- Carries the inner frame of a benchtop machine above its floor pan.
- Datum: the pan's upper face. The frame plate's underside lies 92.5 mm above it.
- The pan is 2 mm thick and has a 7 mm hole on the post's axis.
- The plate has a 6.6 mm hole on the same axis, sunk from above so that 3 mm of metal is left under a screw head.
- Load: allow 400 N downward on a single post, for machine, payload and a leaning operator.
- Wiring and electrical units leave a free circle 28 mm across.
- Dry, indoors, with vibration from starts and stops.
- Four to a machine, 1,200 a year.

The length must be right and both ends square, because four of these set the frame level. Bright 6061-T6 bar, 20 mm across, needs no work on its outside: the lathe cuts it about 1 mm too long, faces both ends to bring it to 92.5 mm, then chamfers and taps each end.

The holes in pan and plate suit M6. Each thread is 15 mm deep, which takes an M6 × 16 screw from above, since 3 mm of plate and a washer use up part of its length.

Strength does not set the diameter. Around the thread 286 mm² remain, so 400 N gives 1.4 MPa. The 20 mm bar leaves a 19 mm face, a broad seat for the thin pan around its 7 mm hole, and stays inside the 28 mm circle. The 0.5 mm chamfers keep burrs off the seating faces.

The model, in FreeCAD:

```python
"""Post. Stands between the chassis and a member of the frame"""

import FreeCAD as App
import Part
from FreeCAD import Vector

UP = Vector(0, 0, 1)
DOWN = Vector(0, 0, -1)
PITCH = {3: 0.5, 4: 0.7, 5: 0.8, 6: 1, 8: 1.25}  # ISO metric coarse
FOOT_H, DECK_Z = 12, 118
SHELL_T = 1.5
CHASSIS_T = 2
UNDER_DECK = DECK_Z - SHELL_T
FLOOR_Z = FOOT_H + CHASSIS_T
MEMBER_T = 10
POST_D, POST_L, POST_THREAD = 20, UNDER_DECK - MEMBER_T - FLOOR_Z, 15


def drill(shape, point, out, d, depth):
    return shape.cut(Part.makeCylinder(d / 2, depth, point, out * -1))


def tap(shape, point, out, m, depth):
    """A blind tapped hole: the core is drilled three pitches deeper than the thread."""
    shape = drill(shape, point, out, m, depth)
    return drill(shape, point, out, m - PITCH[m], depth + 3 * PITCH[m])


post = Part.makeCylinder(POST_D / 2, POST_L)
post = post.makeChamfer(0.5, [e for e in post.Edges if isinstance(e.Curve, Part.Circle)])
post = tap(post, Vector(0, 0, 0), DOWN, 6, POST_THREAD)
post = tap(post, Vector(0, 0, POST_L), UP, 6, POST_THREAD)

result = post
Part.show(result)
```
